- Holds one end of a battery box down on the floor of a robot.
- Datum: foot of the box's end wall, in its middle; x across, y away from the box, z up from the floor.
- Box: 220 mm wide, of 1.2 mm steel sheet, its flat end wall at y = 0.
- Floor: M6 threads at x = ±96, y = 15. Washers are 12 mm across. Screws go in from above, after the box has been slid into place.
- Room: other nuts begin at y = 32.
- Load: the filled box weighs 15.5 kg. At 3 g this end lifts with 228 N.
- Made once per robot, 100 robots a year.

An angle of 2 mm DC01 does the job: laser cut, bent once and welded to the box. It is 216 mm wide, so its ends stay inside the box's sides and leave room for the weld. The upright leg is 20 mm high and spreads the pull over the thin end wall.

The flat leg reaches 26 mm. That puts 11 mm of sheet beyond the screws' centres, covers the washers and ends 6 mm before the other nuts.

Each screw holds 114 N, about 13 mm from the upright leg. If only 40 mm of the width bends, that is 1.5 N m on 27 mm³, or 56 MPa.

The holes are 7.5 mm for M6. The 0.75 mm of play all round takes up the welding error between foot and floor.

CAD program (CadQuery, mm):

```python
"""Near foot."""

import cadquery as cq

WALL = 2
CASE_W = 220
FOOT_H, FOOT_HOLE, NEAR_FOOT_L, NEAR_FOOT_HOLE = 20, 7.5, 26, (96, 15)

length = NEAR_FOOT_L
hole = NEAR_FOOT_HOLE

# The section of a folded strip; it is bent at a radius of WALL.
foot = (
    cq.Workplane("YZ")
    .moveTo(0, FOOT_H)
    .lineTo(0, 2 * WALL)
    .tangentArcPoint((2 * WALL, 0), relative=False)
    .lineTo(length, 0)
    .lineTo(length, WALL)
    .lineTo(2 * WALL, WALL)
    .tangentArcPoint((WALL, 2 * WALL), relative=False)
    .lineTo(WALL, FOOT_H)
    .close()
    .extrude(CASE_W / 2 - 2, both=True)
)

holes = (
    cq.Workplane("XY")
    .pushPoints([(i * hole[0], hole[1]) for i in (-1, 1)])
    .circle(FOOT_HOLE / 2)
    .extrude(WALL)
)

result = foot.cut(holes)
```
